This stub stays in a drone's frame, and a removable arm slides onto it. Need: 24 a year.

Datum: the inner end, s outward. The frame's bore is 62 mm and 110 deep, with 10 mm pins from above and below at s = 22. A lock ring, bore 62.4, slides on from the inner end and pulls on a collar; its thread clears 66 mm. The arm seats at s = 227.

The arm's bore is 58 mm to s = 285 and 56 mm from s = 288, and its edge at s = 227 is bevelled, 1.5 mm deep and 3 mm long. Its two 6 mm key pins at s = 302 reach in to radius 25, at 90° and 250° from straight down, clockwise as one looks outward. A 12 mm sleeve crosses horizontally at s = 275. An O-ring 52 × 2.5 seals in the 56 mm bore.

A connector, 43.8 mm across and 26 long, sits flush in the tip, with M4 screws above and below at s = 311. Four 8.5 mm leads and one of 4 mm run through.

Bending: 1.27 kN m at s = 110, 1.12 kN m at s = 227.

Nearly every surface is round about one axis, so I turn the spigot from 7075 bar and mill the keyways and cross holes.

The barrel is 61.9 mm with a 40 mm bore for the leads. It enters the frame without a shoulder, as a step at the bore's mouth would concentrate stress where bending peaks. There it sees 66 MPa; just past the collar, at 57.94 mm, 76 MPa.

The collar is 66 mm across and 6 mm long, and keeps the ring captive. Beyond it the spigot steps from 57.94 to 55.94 mm. The O-ring, 57 mm over its cord, thus passes the arm's 58 mm mouth untouched and is squeezed only in the 56 mm bore.

The keyways are 6.1 and 6.5 mm wide: one locates, the other allows for error in angle. Both flare to 14 mm at the tip, so the arm finds them by feel. The tip is bored to 44 mm, and its step stops the connector being pushed in.

The part in FreeCAD (millimetres):

```python
"""Root spigot. z is the brief's s, and x points straight down in the drone."""

import FreeCAD as App
import Part
from FreeCAD import Vector

CLEAR = {3: 3.4, 4: 4.5, 5: 5.5, 6: 6.6, 8: 9}
LEAD_IN = 0.5
BOND = 0.1
SHANK_D = 62
ROOT_PIN_AT = 352
ROOT_PIN_D = 10
ROOT_IN, COLLAR_AT, JOINT_AT, ROOT_END = 330, 551, 557, 662
BARREL_D = SHANK_D - BOND
COLLAR_D = 66
SPIGOT_D = 56
ROOT_WAY = 40
FIT = 0.06
COLLAR_R = 1.5
LAND_D = 58
LAND_END = 613
KEY_AT = 632
KEY_D = 6
KEY_DEPTH = 3.3
KEYWAYS, KEY_FLARE = (6.1, 6.5), (14, 10)  # widths of the two ways; their mouths' width and length
KEY_ANGLES = {"": (90, 250), " CW": (90, 310)}  # by the upper rotor's sense: no arm goes onto a corner of the other sense, or upside down
SAFETY_AT = 605
GUIDE_D = 12
SEAL_AT = 623
SEAL_BORE = 52
SEAL_GROOVE = 3.5
MATE_D = 44
MATE_L = 26
MATE_SCREW_AT = (641, 675)
MATE_SCREW_R = SPIGOT_D / 2 - LEAD_IN
BOTH = (1, -1)
Z = Vector(0, 0, 1)


def half_section(points):
    """Radius and height of a turned piece, as the face to revolve."""
    corners = [Vector(r, 0, z) for r, z in points]
    return Part.Face(Part.makePolygon(corners + corners[:1]))


def flanked(half):
    """The whole of an outline that is symmetric about the x axis."""
    return [(x, -y) for x, y in half[::-1]] + half


def drilled(d, depth, at, way):
    """The cutter of a hole that goes in against that way."""
    return Part.makeCylinder(d / 2, depth, at, -way)


SUNK_M4 = 8.96


def from_station(points, start):
    return [(d / 2, at - start) for d, at in points]


ROOT_PROFILE = from_station([(BARREL_D - 2, ROOT_IN), (BARREL_D, ROOT_IN + 1), (BARREL_D, COLLAR_AT), (COLLAR_D, COLLAR_AT), (COLLAR_D, JOINT_AT), (LAND_D - FIT, JOINT_AT),
                             (LAND_D - FIT, LAND_END), (SPIGOT_D - FIT, LAND_END + 2), (SPIGOT_D - FIT, ROOT_END - 2), (SPIGOT_D - FIT - 2, ROOT_END)], ROOT_IN)
ROOT_BORE = from_station([(MATE_D + 2 * LEAD_IN, ROOT_END), (MATE_D, ROOT_END - LEAD_IN), (MATE_D, ROOT_END - MATE_L), (ROOT_WAY, ROOT_END - MATE_L), (ROOT_WAY, ROOT_IN)], ROOT_IN)
KEY_FLOOR = SPIGOT_D / 2 - KEY_DEPTH
MATE_SCREWS = [(Vector(side * MATE_SCREW_R, 0, MATE_SCREW_AT[0] - ROOT_IN), Vector(side, 0, 0)) for side in BOTH]


def keyways(sense):
    """Their cutters; each is flared at the spigot's tip."""
    (mouth, flare), start = KEY_FLARE, KEY_AT - KEY_D / 2 - 1
    ways = []
    for angle, width in zip(KEY_ANGLES[sense], KEYWAYS):
        points = flanked([(ROOT_END + 5, mouth / 2), (ROOT_END, mouth / 2), (ROOT_END - flare, width / 2), (start, width / 2)])
        corners = [Vector(KEY_FLOOR, y, at - ROOT_IN) for at, y in points]
        way = Part.Face(Part.makePolygon(corners + corners[:1])).extrude(Vector(KEY_DEPTH, 0, 0))
        inner_corners = [e for e in way.Edges
                         if abs(e.CenterOfMass.z - (start - ROOT_IN)) < 0.01 and e.BoundBox.XLength > KEY_DEPTH / 2]
        way = way.makeFillet(2.5, inner_corners)
        ways.append(way.rotated(Vector(0, 0, 0), Z, angle))
    return ways


def sunk_holes(screws):
    """For the screws of an insulator; their heads lie under the round face."""
    holes = []
    for at, way in screws:
        top = at + way * LEAD_IN
        sink_r = SUNK_M4 / 2 + LEAD_IN
        holes.append(drilled(CLEAR[4], 10, top, way))
        holes.append(Part.makeCone(sink_r, 0, sink_r, top, -way))  # 90 degrees
    return holes


sense = ""

spigot = half_section(ROOT_PROFILE + ROOT_BORE).revolve(Vector(0, 0, 0), Z, 360)
collar_root = [e for e in spigot.Edges
               if isinstance(e.Curve, Part.Circle)
               and abs(e.Curve.Radius - (LAND_D - FIT) / 2) < 0.001
               and abs(e.Curve.Center.z - (JOINT_AT - ROOT_IN)) < 0.001]
spigot = spigot.makeFillet(COLLAR_R, collar_root)

# O-ring groove
groove_at = Vector(0, 0, SEAL_AT - ROOT_IN - SEAL_GROOVE / 2)
groove = Part.makeCylinder(SPIGOT_D / 2, SEAL_GROOVE, groove_at).cut(
    Part.makeCylinder(SEAL_BORE / 2, SEAL_GROOVE, groove_at))
spigot = spigot.cut(groove)

for way in keyways(sense):
    spigot = spigot.cut(way)
spigot = spigot.cut(drilled(ROOT_PIN_D, SHANK_D, Vector(SHANK_D / 2, 0, ROOT_PIN_AT - ROOT_IN), Vector(1, 0, 0)))
spigot = spigot.cut(drilled(GUIDE_D, LAND_D, Vector(0, LAND_D / 2, SAFETY_AT - ROOT_IN), Vector(0, 1, 0)))
for hole in sunk_holes(MATE_SCREWS):
    spigot = spigot.cut(hole)

result = spigot.removeSplitter()
Part.show(result)
```
